A cap closes the hollow plastic riser on a gripper and gives the sensor its seat. The sensor's underside is z = 0; x counts rearward from the riser's seam, y from its middle.

- Riser: top edge at z -7.5, outside 13 mm wide, x -16.4 to 18.5, opening 9.8 mm wide.
- Sensor block: flat underside, x -9.5 to 36, y -4.6 to 12.9. One M5 screw holds it, in a 7 mm sleeve at x 13.7, y 0.
- A cordset on the sensor's plug, at x 28, pulls toward -y. This must not turn the block about the screw.
- Two 1.5 mm leads leave the riser near x 0. They are already fixed to the sensor and to heads inside the riser, and can't be parted.
- Oil mist, 5 to 50 °C; 1,000 a year.

Leads that are fixed at both ends can't be threaded through a hole. The cap therefore has a 2 mm slot from its lead opening, 9 x 4.8 mm, out through the rear end, and slips onto the leads sideways. The sleeve then passes through its 7.2 mm hole, across the slot, and shuts it.

The block overhangs the riser to one side. A shelf 3 mm thick carries it out to y 14.6. Along the shelf's edge runs a fence 1.5 mm high, 0.2 mm from the block, which stops the cordset's pull from turning it about its one screw.

Below, a rim 9.2 mm wide drops 2 mm into the riser and locates the cap. It is moulded in PA6, hollow, with a 2 mm top and 0.6° of draft. Every opening runs up and down, so a plain two-part mould makes it. One side also has a shallow notch.

The part in CadQuery (millimetres):

```python
"""Riser cap. Its top, which carries the sensor, is z = 0."""

import cadquery as cq

POCKET_X0 = 32
SEAM_X = 48.5
RISER_W = 13
RISER_WALL = 1.6
RISER_R = 3.2
DRAFT = 0.6
FRONT_L = SEAM_X - POCKET_X0 - 0.1
OVERHANG_L = 18.5
CAP_H, CAP_TOP_T, CAP_SPIGOT_L = 7.5, 2, 2
SHELF_X, SHELF_Y, SHELF_T, FENCE_T, FENCE_H = 38, 14.6, 3, 1.5, 1.5
CAP_NOTCH_X, CAP_NOTCH = 1.5, (5.5, 3.8, 1)
LEAD_WAY = (9, 4.8)
LEAD_SLOT_W = 2
SLEEVE_D = 7
RISER_HOLE_D = SLEEVE_D + 0.2
SENSOR_X = 62.2


def rounded_rect(length, width, radius):
    return cq.Sketch().rect(length, width).vertices().fillet(radius)


def cap_notch():
    return (
        cq.Workplane("XY", origin=(CAP_NOTCH_X, -RISER_W / 2, 0))
        .rect(*CAP_NOTCH[:2])
        .extrude(-CAP_NOTCH[2], taper=DRAFT)
    )


length, middle = FRONT_L + OVERHANG_L, (OVERHANG_L - FRONT_L) / 2
inset, shelf_x, back = RISER_WALL + 0.3, SHELF_X - SEAM_X, OVERHANG_L - RISER_R

body = (
    cq.Workplane("XY", origin=(middle, 0, 0))
    .placeSketch(rounded_rect(length, RISER_W, RISER_R))
    .extrude(-CAP_H, taper=DRAFT)
)
spigot = (
    cq.Workplane("XY", origin=(middle, 0, -CAP_H))
    .placeSketch(rounded_rect(length - 2 * inset, RISER_W - 2 * inset, RISER_R - inset + 0.3))
    .extrude(-CAP_SPIGOT_L, taper=DRAFT)
)
shelf = (
    cq.Workplane("XY", origin=(shelf_x, 0, 0))
    .rect(back - shelf_x, SHELF_Y, centered=False)
    .extrude(-SHELF_T, taper=DRAFT)
)
fence = (
    cq.Workplane("XY", origin=(shelf_x, SHELF_Y - FENCE_T, 0))
    .rect(back - shelf_x, FENCE_T, centered=False)
    .extrude(FENCE_H, taper=DRAFT)
)
cavity = (
    cq.Workplane("XY", origin=(middle, 0, -CAP_H - CAP_SPIGOT_L))
    .placeSketch(rounded_rect(length - 2 * inset - 1.8, RISER_W - 2 * inset - 1.8, 1))
    .extrude(CAP_H + CAP_SPIGOT_L - CAP_TOP_T, taper=DRAFT)
)
riser_hole = (
    cq.Workplane("XY", origin=(SENSOR_X - SEAM_X, 0, 0))
    .circle(RISER_HOLE_D / 2)
    .extrude(2 * (CAP_H + CAP_SPIGOT_L), both=True)
)
spigot_end = cq.Workplane("XY", origin=(OVERHANG_L, 0, -CAP_H - CAP_SPIGOT_L)).box(
    2 * (SEAM_X + OVERHANG_L - SENSOR_X), RISER_W, CAP_SPIGOT_L, centered=(True, True, False)
)
lead_way = cq.Workplane("XY").placeSketch(rounded_rect(*LEAD_WAY, 1)).extrude(-CAP_TOP_T)
lead_slot = (
    cq.Workplane("XY")
    .rect(2 * OVERHANG_L, LEAD_SLOT_W, centered=(False, True))
    .extrude(-CAP_H - CAP_SPIGOT_L, taper=-DRAFT)
)

result = (
    body.union(spigot)
    .union(shelf)
    .union(fence)
    .cut(cavity)
    .cut(riser_hole)
    .cut(spigot_end)
    .cut(lead_way)
    .cut(lead_slot)
    .cut(cap_notch())
)
```
